This plate closes the top of a small maze robot and carries its battery, controller and wall sensors. Positions in mm from the plate's centre, underside at z 0, the robot heading toward -y.

Requirements:
- Rests on M3 posts at (±20, -38) and (±29.5, 40.5).
- Carries M3 controller posts on top at (±37, 3.7) and (±37, -20.3).
- Holds three sensors underneath, 27 wide, 9.5 high and 9 deep, with mouths at (0, -41) facing ahead, (36, -26.2) turned 50 degrees to the left and (42, 23) facing left.
- Battery 41 x 23 x 25 tall on a 1.3 pad, centred at (1, 34), top at z 27 or lower. A thumb presses it with 50 N.
- A fan blows up at the centre, 2 below the plate; hub 22, bore 37.4. No 8 mm finger may enter.
- Leads and their plugs pass through. Over flange and key, the fan's plug is 7.8 x 4.2, each gearmotor's 5.8 x 4.2 and each sensor's 6 x 2.9.
- Turning circle 130. 150 a year.

Standing on the plate, the battery would reach z 28.8, which is too high. So it drops into a well whose floor lies at z -11, and its top comes to z 15.3. The well is two end walls and a floor strip, 22 wide and 2.5 thick. With 50 N spread over a 32 long pad on a 45 span, the strip sees about 16 MPa, which PETG carries. The plate round the well still needs a press test.

I print it top face down. The sensor cheeks then grow upward from the plate, and only the well's floor needs support. The cheeks leave 0.15 on each side of a sensor, have lips that stop its back, and are cut away round the posts. They don't keep it from dropping or sliding out forward, so hot melt fixes each sensor to the plate; a drop of alcohol frees it again.

The controller's posts are held by countersunk screws from below, because one sensor lies under a screw head. The exhaust hole is 32 across, which leaves about 5 round the fan's hub, too narrow for a finger. Slots and round holes let the leads through.

The part in CadQuery (millimetres):

```python
"""Upper deck."""

import math

import cadquery as cq

DECK_D = 110
DECK_T = 2.5
DECK_FLAT_Y = 51  # flat at the pack's end
DECK_EDGE = 0.3  # chamfer round the rim
POSTS = [(20, -38), (-20, -38), (29.5, 40.5), (-29.5, 40.5)]
POST_ROOM_D = 6.8  # kept free round each post, however its hexagon stands
M3_CLEAR = 3.4
EXHAUST_D = 32
SLOT_X, SLOT_Y, SLOT_L, SLOT_W = 45, -3, 14, 6
NOSE_HOLE_Y, NOSE_HOLE_L = -22.5, 10
WIRE_HOLE_D = 7
FORE_HOLE, AFT_HOLE = (24, -11.5), (22.5, 8.5)
AFT_HOLE_L = 11  # long enough for the plugs to pass
MOTOR_HOLE, MOTOR_HOLE_L, MOTOR_HOLE_W = (22.5, -1), 9, 6  # for the left gearmotor's plug
SENSORS = [(0, -41, 0), (36, -26.2, 50), (42, 23, 90)]
SENSOR_W = 27
SENSOR_H = 9.5
SENSOR_BACK = 9.6
POCKET_W, POCKET_DEPTH, POCKET_PLAY, POCKET_LIP, POCKET_R = 30, 13.5, 0.15, 0.9, 0.5
BOARD_Y = -8.3
BOARD_HOLES = [(sx * 37, sy * 12) for sx in (1, -1) for sy in (-1, 1)]
CSK_D = 6.72
BOARD_POSTS = [(x, y + BOARD_Y) for x, y in BOARD_HOLES]
PACK_W = 23
PACK_Y = 34
WELL_L, WELL_PLAY, WELL_WALL, WELL_DEPTH = 45, 0.6, 2.5, 11
WELL_NOTCH = 3.5

# two cheeks for a sensor, with lips that stop its back
cheek_x = SENSOR_W / 2 + POCKET_PLAY
lip_x = SENSOR_W / 2 - POCKET_LIP
pocket = (
    cq.Workplane("XY")
    .polyline([
        (cheek_x, 0),
        (POCKET_W / 2, 0),
        (POCKET_W / 2, POCKET_DEPTH),
        (lip_x, POCKET_DEPTH),
        (lip_x, SENSOR_BACK),
        (cheek_x, SENSOR_BACK),
    ])
    .close()
    .extrude(-SENSOR_H)
    .edges("|Z and <Y")
    .fillet(POCKET_R)
    .mirror("YZ", union=True)
)
lead_in = (  # leads the sensor in
    cq.Workplane("XZ")
    .polyline([
        (-cheek_x - DECK_EDGE, -SENSOR_H),
        (cheek_x + DECK_EDGE, -SENSOR_H),
        (cheek_x - DECK_EDGE, -SENSOR_H + 2 * DECK_EDGE),
        (-cheek_x + DECK_EDGE, -SENSOR_H + 2 * DECK_EDGE),
    ])
    .close()
    .extrude(-SENSOR_BACK)
)
pocket = pocket.cut(lead_in)

flat_x = math.sqrt((DECK_D / 2) ** 2 - DECK_FLAT_Y**2)
deck = (
    cq.Workplane("XY")
    .moveTo(-flat_x, DECK_FLAT_Y)
    .threePointArc((0, -DECK_D / 2), (flat_x, DECK_FLAT_Y))
    .close()
    .extrude(DECK_T)
    .faces(">Z")
    .edges()
    .chamfer(DECK_EDGE)
)
for x, y, turn in SENSORS:
    deck = deck.union(pocket.rotate((0, 0, 0), (0, 0, 1), turn).translate((x, y, 0)))

# the cheeks keep inside the rim and clear of the posts
deck = deck.cut(cq.Workplane("XY").circle(DECK_D).circle(DECK_D / 2 - 0.5).extrude(-SENSOR_H))
deck = deck.cut(cq.Workplane("XY").pushPoints(POSTS).circle(POST_ROOM_D / 2).extrude(-SENSOR_H))

# well for the pack: two end walls and a floor
deck = deck.union(
    cq.Workplane("XY", origin=(0, PACK_Y, -WELL_DEPTH - WELL_WALL))
    .box(WELL_L + 2 * WELL_WALL, PACK_W - 1, WELL_DEPTH + WELL_WALL, centered=(True, True, False))
)
deck = deck.cut(
    cq.Workplane("XY", origin=(0, PACK_Y, -WELL_DEPTH))
    .box(WELL_L, PACK_W + 2 * WELL_PLAY, WELL_DEPTH + DECK_T, centered=(True, True, False))
)

holes = (
    cq.Workplane("XY")
    .circle(EXHAUST_D / 2)
    .pushPoints([(SLOT_X, SLOT_Y), (-SLOT_X, SLOT_Y)])
    .slot2D(SLOT_L, SLOT_W, 90)
    .pushPoints([(0, NOSE_HOLE_Y)])
    .slot2D(NOSE_HOLE_L, WIRE_HOLE_D)
    .pushPoints([FORE_HOLE, (-FORE_HOLE[0], FORE_HOLE[1])])
    .circle(WIRE_HOLE_D / 2)
    .pushPoints([AFT_HOLE, (-AFT_HOLE[0], AFT_HOLE[1])])
    .slot2D(AFT_HOLE_L, WIRE_HOLE_D)
    .pushPoints([MOTOR_HOLE])
    .slot2D(MOTOR_HOLE_L, MOTOR_HOLE_W)
    .pushPoints([(-WELL_L / 2 + 1, PACK_Y + PACK_W / 2 + 1)])
    .circle(WELL_NOTCH / 2)
    .pushPoints(POSTS)
    .circle(M3_CLEAR / 2)
    .extrude(DECK_T)
)
deck = deck.cut(holes)

# flush heads, since a sensor lies under one
underside = cq.Plane(origin=(0, 0, 0), xDir=(1, 0, 0), normal=(0, 0, -1))
result = (
    deck.copyWorkplane(cq.Workplane(underside))
    .pushPoints([(x, -y) for x, y in BOARD_POSTS])
    .cskHole(M3_CLEAR, CSK_D, 90, DECK_T)
)
```
